Beside a truck's battery the wiring harness needs something to be tied to, and the battery must still slide out forwards past it. The battery's tray reaches 121 mm from the truck's middle. An upright plate with its front face 141 behind the nose offers two M4 threads, 138 from the middle and 100 apart in height, between cable slots that leave 30 mm of plate at each thread. Beside these threads the nearest electronic unit starts 148 from the middle, and the cover's inside lies 13 behind the nose. The harness weighs a kilogram or two and is changed during service. There is one on each side, 120 a year.

The rail stands edge-on to the plate, in the gap between battery and electronics. Its inner face is 122 from the middle, 1 mm clear of the tray, so a flat sheet also guides the battery past the cables.

I use 2 mm 5052 aluminium: it bends without cracking and is stiff enough for a few kilograms. The sheet is 268 high and ends 28 behind the nose.

Two feet, 26 wide, are bent outward at the back with an inside radius of 2. They fit between the cable slots and end about 2 mm short of the nearest unit. Each has a 4.5 hole for its screw. Both feet lie symmetrically about the middle, so one piece serves left and right.

Twenty slots, 8 x 3, in a grid of 18 x 56 take cable ties. A bundle can be tied almost anywhere, also after a change. The sheet's corners are rounded to 6 and the feet's to 4, because hands work here.

The part in build123d (millimetres):

```python
"""Cable rail, drawn lying flat: x runs back from the truck's nose, y along the rail's height from its middle. Its outer face is on z = 0 and the battery's side is up; two feet are bent down, which is outward, at its back."""

import math
from build123d import *

SIDES = (-1, 1)
TOWER_FRONT = 146
RACK_T = 5
RACK_X = TOWER_FRONT - RACK_T
RAIL_T = 2
RAIL_Y = 122
RAIL_FRONT = 28
RAIL_HIGH = 268
RAIL_HOLES = [(138, s * 50) for s in SIDES]
TIE_SLOT, TIE_PITCH = (8, 3), (18, 56)
CLEAR = {3: 3.4, 4: 4.5, 5: 5.5, 6: 6.6, 8: 9}
UP = (0, 0, 1)
AFT = (1, 0, 0)
HANGS = (Align.CENTER, Align.CENTER, Align.MAX)


def sin(degrees):
    return math.sin(math.radians(degrees))


def cos(degrees):
    return math.cos(math.radians(degrees))


def seat(at, way):
    """The place of a screw or hole: z points out of the work."""
    return Location(Plane(at, z_dir=way))


def polygon(points):
    """A face through the points; a third number rounds that corner."""
    turn = sum(a[0] * b[1] - a[1] * b[0] for a, b in zip(points, points[1:] + points[:1]))
    with BuildSketch() as face:
        Polygon(*[p[:2] for p in (points if turn > 0 else points[::-1])], align=None)
        for p in points:
            if len(p) > 2:
                fillet(face.vertices().sort_by_distance((p[0], p[1], 0))[0], p[2])
    return face.sketch


def drilled(places, d, deep):
    with Locations(*places):
        Cylinder(d / 2, deep, align=HANGS, mode=Mode.SUBTRACT)


def flange(a, b, thick, radius, angle, leg, reliefs=(0, 0)):
    """A flange bent down from the edge a-b of a sheet that lies left of it, top on z = 0; leg is its outline, along the edge and down from the bend."""
    way = Vector(b[0] - a[0], b[1] - a[1], 0)
    edge = Plane((a[0], a[1], -thick - radius), x_dir=way.cross(Vector(UP)), z_dir=-way)
    with BuildPart() as part:
        with BuildSketch(edge.offset(-reliefs[0])):
            Circle(radius + thick)
            Circle(radius, mode=Mode.SUBTRACT)
            far = 4 * (radius + thick)
            add(polygon([(0, 0), (far * sin(angle), far * cos(angle)), (0, far)]), mode=Mode.INTERSECT)
        extrude(amount=sum(reliefs) - way.length)
        out = edge.x_dir * sin(angle) + Vector(UP) * cos(angle)
        with BuildSketch(Plane(edge.origin + out * radius, x_dir=way, z_dir=out)):
            add(polygon([(p[0], -p[1], *p[2:]) for p in leg]))
        extrude(amount=thick)
    return part.part


def box_outline(x0, x1, y0, y1):
    return polygon([(x0, y0), (x1, y0), (x1, y1), (x0, y1)])


back, half, foot = RACK_X - 2 * RAIL_T, RAIL_HIGH / 2, 13
reach, start = RAIL_HOLES[0][0] - RAIL_Y - 2 * RAIL_T, back - 3 * RAIL_T
with BuildPart() as rail:
    with BuildSketch():
        add(polygon([(RAIL_FRONT, -half, 6), (start, -half, 6), (start, half, 6), (RAIL_FRONT, half, 6)]))
        add([box_outline(start, back, z - foot, z + foot) for _, z in RAIL_HOLES])
        with Locations(((RAIL_FRONT + start) / 2, 0)), GridLocations(*TIE_PITCH, 5, 4):
            SlotOverall(*TIE_SLOT, rotation=90, mode=Mode.SUBTRACT)
    extrude(amount=RAIL_T)
    for _, z in RAIL_HOLES:
        add(Pos(0, 0, RAIL_T) * flange((back, z - foot), (back, z + foot), RAIL_T, RAIL_T, 90, [(0, 0), (2 * foot, 0), (2 * foot, reach + 8, 4), (0, reach + 8, 4)]))
        drilled([seat((RACK_X, z, -RAIL_T - reach), AFT)], CLEAR[4], RAIL_T)

result = rail.part
```
